In each joint of a robot arm a housing joins a frameless motor to its reducer. Heights count from the reducer's upper face, 70 mm across, which has a 56 mm register 1.5 mm deep and six M3 screws on a 64 mm circle, the first at 30° from the x axis.

The stator, 50 mm in diameter, sits from 2 to 14 mm. Its winding heads, 47 mm across, stand out 2 mm at each end. Above it the rotor's upper bearing, 24 × 5 mm, sits from 17 to 22 mm and is pushed upward with 60 N. An encoder goes on top at 23 mm, with three M2.5 screws at 90°, 180° and 270° on a 38 mm circle, and the motor's leads leave there through a 5 mm grommet at x = 14.5 and y = 12 mm from the axis. The motor's reaction is 0.5 N m at most. We need 150 a year.

The small air gap depends on stator, bearing and reducer sharing one axis, so everything that centres is round and turned from aluminium bar.

A spigot of 55.96 mm enters the reducer's register. A flange 3 mm thick takes the six M3 screws. The body is 56 mm outside and 50.05 mm inside, which leaves about 3 mm round the glued stator; aluminium carries its heat away. The stator stops against a ledge at 14 mm. Above it the bore is 48.5 mm, which clears the winding head by 0.75 mm all round and 1 mm above.

The bearing is pressed into a 23.99 mm seat, up to a shoulder 1 mm thick that takes the 60 N. The end wall around it is 6 mm thick, enough thread for the M2.5 screws, and has the 5 mm hole for the leads.

The part in CadQuery (millimetres):

```python
"""Motor housing. Its z = 0 lies 11 mm below the reducer's upper face."""

import math
import cadquery as cq


def sin(a):
    return math.sin(math.radians(a))


def cos(a):
    return math.cos(math.radians(a))


def circle_of(d, count, start=0):
    """A bolt circle about the z axis."""
    return [(d / 2 * cos(start + 360 * k / count), d / 2 * sin(start + 360 * k / count)) for k in range(count)]


CLEAR = {2: 2.4, 2.5: 2.9, 3: 3.4, 4: 4.5, 5: 5.5, 6: 6.6, 8: 9}  # ISO 273 medium
BEARINGS = {"6005": (25, 32, 47, 12), "7001": (12, 17, 28, 8), "6000": (10, 15.1, 26, 8), "6802": (15, 17.9, 24, 5), "684": (4, 5.6, 9, 4),
            "MR74": (4, 5.1, 7, 2.5)}  # bore, between the rings, outside, width
PRESS = 0.02
REDUCER_D = 70
REDUCER_H = 11
REDUCER_PILOT = 56
MODULE_SCREWS = circle_of(64, 6, 30)
STATOR_D = 50
STACK_Z = (13, 25)
HOUSING_TOP = 34
LEAD_HOLE = (14.5, 12)
WINDING_RELIEF = 48.5
ENCODER_SCREWS = circle_of(38, 4, 90)[:3]


def chamfered(profile):
    """A lathe profile of (diameter, z) with its chamfers, the third numbers, worked in."""
    out = []
    for before, here, after in zip([profile[-1], *profile], profile, [*profile[1:], profile[0]]):
        if len(here) == 2:
            out.append(here)
            continue
        for other in (before, after):
            share = here[2] / math.hypot((other[0] - here[0]) / 2, other[1] - here[1])
            out.append((here[0] + share * (other[0] - here[0]), here[1] + share * (other[1] - here[1])))
    return out


def turned(profile):
    """Revolves a lathe profile about z."""
    points = [(d / 2, z) for d, z in chamfered(profile)]
    return cq.Workplane("XZ").polyline(points).close().revolve(360, (0, 0, 0), (0, 1, 0))


HIGH_BEARING_Z = HOUSING_TOP - 1 - BEARINGS["6802"][3]
MOTOR_HOUSING = [(STATOR_D + 0.05, REDUCER_H - 1.4, 0.4), (REDUCER_PILOT - 0.04, REDUCER_H - 1.4, 0.3), (REDUCER_PILOT - 0.04, REDUCER_H), (REDUCER_D, REDUCER_H, 0.3), (REDUCER_D, REDUCER_H + 3, 0.3), (56, REDUCER_H + 3),
                 (56, HOUSING_TOP, 0.5), (21.5, HOUSING_TOP), (21.5, HOUSING_TOP - 1), (24 - PRESS / 2, HOUSING_TOP - 1), (24 - PRESS / 2, HIGH_BEARING_Z, 0.3),
                 (WINDING_RELIEF, HIGH_BEARING_Z), (WINDING_RELIEF, STACK_Z[1]), (STATOR_D + 0.05, STACK_Z[1])]

housing = (
    turned(MOTOR_HOUSING)
    .faces(">Z").workplane(origin=(0, 0, HOUSING_TOP))
    .pushPoints(MODULE_SCREWS).hole(CLEAR[3])
    .pushPoints(ENCODER_SCREWS).hole(2.5)
    .pushPoints([LEAD_HOLE]).hole(5)  # the stator's leads pass it as crimped contacts, and get their plug's housing above it
)

result = housing
```
